A camera head must pan 310° each way before it meets a hard stop. One fixed pin and one moving pin would meet within a single turn, so a loose part between them has to let the moving pin go past.

- It lies on the pulley, round a 56 mm boss (2.5 mm of the pulley, then the 6 mm flange of the shaft bolted to it), in a 10.5 mm gap between pulley and the fixed tube above.
- Moving pin: 6 mm diameter, 39 mm from the axis, standing 8 mm out of the pulley.
- Fixed pin: in a 12 mm rubber sleeve, 50 mm from the axis.
- At zero pan both pins lie at the same angle.
- Near each end the part also works a switch roller, whose near side rests 51 mm from the axis, 16° from the fixed pin. It trips when pushed out 2 mm, and can go 1.8 mm further. That roller's 1 N must hold it back until the moving pin pushes.
- Stall torque: 23 N m. No lubrication.
- One per head, 40 heads a year.

The part is a ring with one tab. The moving pin pushes one flank, and the other flank meets the fixed pin's sleeve. The tab's width sets the range: 360° − 310°, less 4.4° for half the moving pin and 6.9° for half the sleeve, leaves 38.7°.

It must slip on the pulley more easily than the roller can hold it. Acetal is light and slides dry: the ring weighs 27 g, so its drag is about 0.26 N × 0.25 × 35 mm = 2.3 N mm, far below what 1 N at the tab resists.

It is cut from plate faced to 10 mm, as stock acetal plate runs oversize, leaving 0.5 mm in the gap. The bore is 56.5 mm. The 70 mm outside passes the moving pin by 1 mm, and the tab reaches 54 mm radius to catch both pins and to push the roller out 3 mm, past its trip and short of its end. At stall the moving pin presses with 23 / 0.039 = 590 N, along a line 8 mm long on the flat flank, and dents it. At acetal's yield of about 65 MPa it needs 590 / (8 × 65) = 1.1 mm of width, which the 6 mm pin finds 0.05 mm deep. That shifts the stop by less than 0.1°. The tab's outer corners are rounded 1.5 mm for the roller.

The model, in build123d:

```python
"""Stop ring. It slips so lightly on the pulley that a switch's roller holds its tab back. Only the pulley's pin pushes the tab under the roller, and on toward the buffer."""

import math
from build123d import *

SHAFT_FLANGE_D = 56
HEAD_ENDS = {"pan": 300, "roll": 60, "tilt": 110}  # each way; limit switches end them before the leads are wrung
RUN_OUT = 10  # degrees to brake in, from there to the pins between tube and pulley
END_PIN_D = 6
PAN_PIN_RS = (39, 50)
END_BUFFER_D = 12
STOP_RING_D, STOP_RING_T, STOP_TAB_R, STOP_TAB_CORNER = 70, 10, 54, 1.5  # loose between pan's two pins, it lets pan pass half a turn


def polar(r, angle, *rest):
    return (r * math.cos(math.radians(angle)), r * math.sin(math.radians(angle)), *rest)


def outline(*corners, plane=Plane.XY):
    """A flat outline. A corner is (x, y) or (x, y, radius)."""
    with BuildSketch(plane) as shape:
        Polygon(*[c[:2] for c in corners], align=None)
        for x, y, radius in (c for c in corners if len(c) > 2):
            fillet(shape.vertices().sort_by_distance((x, y, 0))[0], radius)
    return shape.sketch


def pin_angle(r, d=END_PIN_D):
    """Half of what an end pin or its buffer takes up, as seen from the axis."""
    return math.degrees(math.asin(d / 2 / r))


half = (360 - HEAD_ENDS["pan"] - RUN_OUT - pin_angle(PAN_PIN_RS[0]) - pin_angle(PAN_PIN_RS[1], END_BUFFER_D)) / 2
wedge = outline((0, 0), polar(2 * STOP_TAB_R, 180 - half), polar(2 * STOP_TAB_R, 180 + half))
with BuildPart() as ring:
    with BuildSketch():
        Circle(STOP_TAB_R)
        add(wedge, mode=Mode.INTERSECT)
        fillet([vertices().sort_by(Axis.Y)[k] for k in (0, -1)], STOP_TAB_CORNER)
        Circle(STOP_RING_D / 2)
        Circle(SHAFT_FLANGE_D / 2 + 0.25, mode=Mode.SUBTRACT)
    extrude(amount=STOP_RING_T)

result = ring.part
```
